Needed: 150 covers a year for the top of a small racing quadcopter. Datum: the floor under the craft's centre, x aft.

- It sits on a frame plate and lower shell at z 20, 22 mm wide. Four tabs on that shell, in pairs at x -21 and 23, locate it from inside: each 4 mm long and 2 mm high, a pair 19.6 mm over its outer faces. Arms 7.5 mm wide run toward motors at (±32.5, ±38.5), with bells 13.5 mm across. Three 0.9 mm leads lie on each arm.
- A 2.5 mm cable tie clamps it to each arm 39.7 mm from the centre.
- Two 30 mm boards, turned 45°, fill z 22 to 31 and sway 0.6 mm; their screws reach z 33.
- A 14 mm camera looks out 35° above level, in a soft holder 1.9 mm thick that slides up into the nose from below.
- At the tail, a soft mount with a flange at x 37.1 to 38.6, 19.6 mm wide, must be held against a 20 N rearward pull. An antenna tube 4.4 mm across rises from it.
- A soft fin slides onto the roof from behind, on a neck 3.7 mm wide.
- Blade tips pass 13 mm from the centreline.
- Storage at 60 °C.

Blade tips at 13 mm and a 22 mm body leave 2 mm, so nothing may bulge beside the discs. The board corners have to come out, through side windows 22 mm long. These weaken the walls, so I thicken them from 1 to 1.5 mm there, and to 2.5 mm just behind each window, where the rear arm covers join.

Each arm has a ridged cover, hollow for the leads, with feet that press on the arm and a slot for the tie. It ends in a collar of 7.5 mm radius, 0.75 mm clear of the bell.

The nose has a 1.6 mm groove that squeezes the camera holder. At the tail, two lips 1 mm thick and 10.4 mm high drop behind the mount's flange; 20 N over both is about 1 MPa in shear. The roof slot is 3.4 mm wide, so it pinches the fin's neck.

It is printed in PETG, standing on its rim, and the supports come out through the open underside.

The model, in CadQuery:

```python
"""Upper shell."""

import math
import cadquery as cq

MOTOR_X, MOTOR_Y = 32.5, 38.5
ARM = math.hypot(MOTOR_X, MOTOR_Y)
ROTORS = {"front left": (-1, -1, -1, -11), "rear left": (1, -1, 1, 194), "rear right": (1, 1, -1, 171), "front right": (-1, 1, 1, 10)}
PLATE_Z, PLATE_T = 18, 2
DECK = PLATE_Z + PLATE_T
HALF, WALL, PLAY = 11, 1.0, 0.2
STOUT_WALL, STOUT_X = 1.5, (-17, 36)  # round the windows and under the fin
JAMB_X, JAMB_T = (10, 22), 2.5  # the wall behind each window, where the rear arms meet it
TAIL = 39.5
NOSE_TILT = 35
HOOD_PEAK, HOOD_END = (-27.6, 42.8), -3.8  # x, z of the peak; x where its ridge meets the roof
HOOD_EAVE = (7, 39.7)  # y, z on the nose face
HOOD_HEEL, HOOD_TOE = (-13, 8.2), (-35, 9.6)  # x, y where the hood's side stands on the roof
ROOF_APEX, ROOF_SLOPE = (18.4, 35.8), 4.8
SHOULDER_FRONT, SHOULDER_KNEE, SHOULDER_TAIL = -6, (24, 33.9), 31.5
CREASE_R = 0.8
WINDOW, WINDOW_TOP = 22.1, 31.7  # half diagonal and height of the room in which the boards sway
WINDOW_FOOT, WINDOW_KNEE = (19.3, DECK), (16, 25)  # along the arm, z: relief for the motor leads
LIP, POD_GROOVE = 1.0, 1.6  # rim of nose and tail that holds pod and rear mount, and the groove behind the nose's
TAB_H = 2  # height of the lower shell's tabs, beside which the walls stay thin
FAIRING_HALF, FAIRING_END = 5.25, 45.2
FAIRING_ROWS = [(12, 24.8, 3.1, 25.7, 0.6, 32.5), (33.5, 24.6, 2.1, 25.8, 0.4, 26.8), (46, 24.6, 1.9, 25.7, 0.2, 26.1)]
CHANNEL_HALF, COLLAR_R = 2.9, 7.5
GUSSET_END, GUSSET_FALL = (19, 24), 3.2  # blend from a ridge's far flank into the body: where it runs out along the arm, and its fall
TIE_AT = 39.7
TIE_TOP = 23.3
TIE_NOTCH = 1.3
TIE_W = 2.5
TIE_T = 0.9
GRIP = 0.15  # how far each seat of the soft camera pod, rear mount and fin is squeezed
MOUNT_FRONT = 37.1
MOUNT_SPIGOT_TOP = 30.4
KEY_FROM = 7.5
KEY_SLOT = 3.4
LENS_Z = 29.5
ANTENNA_TUBE_D = 4.4
SPAN = 300  # larger than the whole part
UP = (True, True, False)


def sin(degrees):
    return math.sin(math.radians(degrees))


def cos(degrees):
    return math.cos(math.radians(degrees))


def tan(degrees):
    return math.tan(math.radians(degrees))


def arm_angle(rotor):
    sx, sy = ROTORS[rotor][:2]
    return math.degrees(math.atan2(sy * MOTOR_Y, sx * MOTOR_X))


def nose_x(z):
    return HOOD_PEAK[0] - (HOOD_PEAK[1] - z) * tan(NOSE_TILT)


def roof_z(x):
    return ROOF_APEX[1] - (ROOF_APEX[0] - x) * tan(ROOF_SLOPE)


def both_sides(half):
    """A closed outline from its right half."""
    return [*half, *[(-a, b) for a, b in reversed(half) if a]]


def facet(*corners):
    """The plane through three corners, looking up."""
    a, b, c = [cq.Vector(*corner) for corner in corners]
    normal = (b - a).cross(c - a)
    return cq.Plane(a, b - a, normal if normal.z > 0 else normal * -1)


def trim(body, plane, offset=0.0):
    """The body without all that lies above the plane."""
    return body.cut(cq.Workplane(plane).workplane(offset=offset).rect(SPAN, SPAN).extrude(SPAN))


def loft_along(sections):
    """A ruled loft through outlines in y and z, each at its x."""
    wires = [cq.Wire.makePolygon([cq.Vector(x, y, z) for y, z in outline], close=True) for x, outline in sections]
    return cq.Workplane(obj=cq.Solid.makeLoft(wires, True))


def on_arm(part, angle):
    return part.rotate((0, 0, 0), (0, 0, 1), angle)


ARMS = [arm_angle(rotor) for rotor in ROTORS]
NOSE = cq.Plane((nose_x(LENS_Z), 0, LENS_Z), (0, -1, 0), (-cos(NOSE_TILT), 0, sin(NOSE_TILT)))
TAIL_FALL = math.degrees(math.atan2(SHOULDER_KNEE[1] - SHOULDER_TAIL, TAIL - SHOULDER_KNEE[0]))
RIDGE = cq.Plane((ROOF_APEX[0], 0, ROOF_APEX[1]), (cos(TAIL_FALL), 0, -sin(TAIL_FALL)), (sin(TAIL_FALL), 0, cos(TAIL_FALL)))


def roof_facets():
    """The deck that rises to the apex, and the shoulder and tail facets on each side of it."""
    apex = (ROOF_APEX[0], 0, ROOF_APEX[1])
    front, knee, tail = (SHOULDER_FRONT, roof_z(SHOULDER_FRONT)), SHOULDER_KNEE, (TAIL, SHOULDER_TAIL)
    deck = facet(apex, (front[0], HALF, front[1]), (front[0], -HALF, front[1]))
    return [deck, *[facet(apex, (a[0], y, a[1]), (b[0], y, b[1])) for a, b in ((front, knee), (knee, tail)) for y in (HALF, -HALF)]]


def hood_facets(side):
    peak, end = (HOOD_PEAK[0], 0, HOOD_PEAK[1]), (HOOD_END, 0, roof_z(HOOD_END))
    eave = (nose_x(HOOD_EAVE[1]), side * HOOD_EAVE[0], HOOD_EAVE[1])
    heel, toe = [(x, side * y, roof_z(x)) for x, y in (HOOD_HEEL, HOOD_TOE)]
    return [facet(peak, end, eave), facet(eave, heel, toe)]


def canopy(inset=0.0, nose=0.0):
    """Spine and hood as one solid. With inset: the room inside, open below and at the tail, which ends nose behind the nose face."""
    past = 1 if inset else 0
    hood = cq.Workplane("XY", origin=(0, 0, WINDOW_TOP - 4)).box(2 * ARM, 2 * (HALF - inset - LIP), HOOD_PEAK[1], centered=UP)
    for plane in hood_facets(1) + hood_facets(-1):
        hood = trim(hood, plane, -inset)
    hood = trim(hood, "YZ", HOOD_END + 2)
    if not inset:
        hood = hood.edges().filter(lambda e: e.Center().z > roof_z(0) and e.Length() > 20 and abs(e.tangentAt(0.5).x) > 0.8).fillet(CREASE_R)

    body = cq.Workplane("XY", origin=(TAIL + past - 2 * ARM, 0, DECK - past)).box(
        2 * ARM, 2 * (HALF - inset), HOOD_PEAK[1], centered=(False, True, False)
    )
    for plane in roof_facets():
        body = trim(body, plane, -inset)
    if not inset:
        body = body.edges().filter(
            lambda e: abs(e.Center().y) > HALF - 0.01 and e.Center().z > DECK + 10 and abs(e.tangentAt(0.5).x) > 0.8
        ).fillet(CREASE_R)
    return trim(body.union(hood), NOSE, -nose)


def nose_section(inset, depth):
    """The room in the nose at that depth behind its face."""
    return canopy(inset, depth).faces(cq.selectors.DirectionSelector(NOSE.zDir)).val()


def pod_rib():
    """The rear wall of the pod's groove, up both sides and over the top; its feet are cut back to lead the pod in."""
    behind = LIP + POD_GROOVE
    outer = cq.Solid.extrudeLinear(nose_section(WALL / 2, behind), NOSE.zDir * -LIP)
    inner = cq.Solid.extrudeLinear(nose_section(WALL + LIP, LIP), NOSE.zDir * (-2 * behind))
    feet = [(nose_x(z) + depth / cos(NOSE_TILT), z) for depth, z in ((LIP, DECK), (behind + 2 * GRIP, DECK), (behind, DECK + 1))]
    return (
        cq.Workplane(obj=outer)
        .cut(cq.Workplane(obj=inner))
        .cut(cq.Workplane("XY", origin=(0, 0, DECK)).rect(SPAN, SPAN).extrude(-SPAN))
        .cut(cq.Workplane("XZ").polyline(feet).close().extrude(HALF, both=True))
    )


def upper_fairing():
    """The ridged cover of one arm, along +x, with a collar that clears the bell."""
    fairing = loft_along([
        (along, both_sides([(FAIRING_HALF, DECK), (FAIRING_HALF, side), (half, foot), (half, foot + step), (0, crest)]))
        for along, side, half, foot, step, crest in FAIRING_ROWS
    ])
    return trim(fairing, "YZ", FAIRING_END).cut(cq.Workplane("XY", origin=(ARM, 0, DECK)).cylinder(20, COLLAR_R))


def wire_channel():
    """The way of the motor leads under a fairing, whose feet press on the arm, and the slot for the tie."""
    inner = FAIRING_HALF - WALL
    channel = loft_along([
        (along, both_sides([(CHANNEL_HALF, DECK - 1), (CHANNEL_HALF, DECK + WALL), (inner, DECK + 2 * WALL), (inner, side - 0.8 * WALL),
                            (half - WALL, foot - 0.9 * WALL)]))
        for along, side, half, foot, _, _ in FAIRING_ROWS
    ])
    hollow = loft_along([  # toward the body the ridge is hollow and there are no feet
        (along, both_sides([(inner, DECK - 1), (inner, side - 0.8 * WALL), (half - WALL, foot - 0.9 * WALL),
                            (0, crest - WALL * math.hypot(1, (crest - foot - step) / half))]))
        for along, side, half, foot, step, crest in FAIRING_ROWS[:2]
    ])
    tie = (
        cq.Workplane("XY", origin=(TIE_AT, 0, TIE_TOP))
        .box(TIE_W + 0.6, 3 * FAIRING_HALF, TIE_T + 0.3, centered=UP)
    )
    notches = (
        cq.Workplane("XY", origin=(TIE_AT, 0, TIE_TOP))
        .rarray(1, 2 * FAIRING_HALF, 1, 2)
        .box(TIE_W + 0.6, 2 * TIE_NOTCH, 3, centered=UP)
    )
    return channel.union(hollow).union(tie).union(notches)


def gusset(side):
    """Ties a ridge to the body, which lies on that side of the arm."""
    (root, foot, *_, crest), (knee, *_, low) = FAIRING_ROWS[:2]
    blend = (
        cq.Workplane("XZ")
        .polyline([(root, foot - WALL), (GUSSET_END[1], foot - WALL), (GUSSET_END[0], crest), (root, crest)])
        .close()
        .extrude(-side * (FAIRING_HALF - PLAY))
    )
    return trim(blend, facet((root, 0, crest), (knee, 0, low), (root, side * FAIRING_HALF, crest - GUSSET_FALL)), -0.05)


relief = (
    cq.Workplane("XZ")
    .polyline([(FAIRING_ROWS[0][0] - 1, DECK - 1), (WINDOW_FOOT[0], DECK - 1), WINDOW_FOOT, WINDOW_KNEE, (FAIRING_ROWS[0][0] - 1, WINDOW_KNEE[1])])
    .close()
    .extrude(FAIRING_HALF + 1)
)
room = canopy(WALL, LIP).cut(
    cq.Workplane("XY", origin=(STOUT_X[0], 0, DECK + TAB_H + 2 * PLAY))
    .box(STOUT_X[1] - STOUT_X[0], 2 * HALF, HOOD_PEAK[1], centered=(False, True, False))
)
fairing, channel = upper_fairing(), wire_channel()

shell = cq.Workplane("XY")
for arm, (sx, sy, _, _) in zip(ARMS, ROTORS.values()):
    shell = shell.union(on_arm(fairing, arm)).union(on_arm(gusset(-sx * sy), arm))
shell = (
    shell.cut(cq.Workplane("XY").polygon(4, 2 * WINDOW).extrude(HOOD_PEAK[1]))
    .union(canopy())
    .cut(room)
    .cut(canopy(STOUT_WALL, LIP + 1))
    .cut(canopy(WALL + LIP, -1))
)
jamb_y = HALF - (JAMB_T + WALL) / 2
shell = shell.union(
    cq.Workplane("XY", origin=(JAMB_X[0], 0, FAIRING_ROWS[0][1] - WALL))
    .pushPoints([(0, jamb_y), (0, -jamb_y)])
    .box(JAMB_X[1] - JAMB_X[0], JAMB_T - WALL, SHOULDER_KNEE[1] - FAIRING_ROWS[0][1] + WALL / 2, centered=(False, True, False))
)
for arm in ARMS:
    shell = shell.cut(on_arm(channel, arm))
# side windows, for the corners of the boards
shell = shell.cut(cq.Workplane("XY").polygon(4, 2 * WINDOW).extrude(WINDOW_TOP))
for arm, (sx, sy, _, _) in zip(ARMS, ROTORS.values()):
    shell = shell.cut(on_arm(relief.translate((0, (FAIRING_HALF + 1) * (sx == sy), 0)), arm))
shell = shell.union(pod_rib())
# the tail's lips
lip_y = HALF - WALL - LIP / 2
shell = shell.union(
    cq.Workplane("XY", origin=(TAIL - LIP, 0, DECK))
    .pushPoints([(0, lip_y), (0, -lip_y)])
    .box(LIP, LIP, MOUNT_SPIGOT_TOP - DECK, centered=(False, True, False))
)
# slot for the fin's key
shell = shell.cut(cq.Workplane(RIDGE).center(KEY_FROM, 0).box(TAIL, KEY_SLOT, 4 * WALL, centered=(False, True, True)))
# notch for the pedestal of the antenna's tube
shell = shell.cut(
    cq.Workplane("XY", origin=(MOUNT_FRONT - PLAY, 0, DECK))
    .box(TAIL, ANTENNA_TUBE_D + 2 * PLAY, HOOD_PEAK[1], centered=(False, True, False))
)

result = shell
```
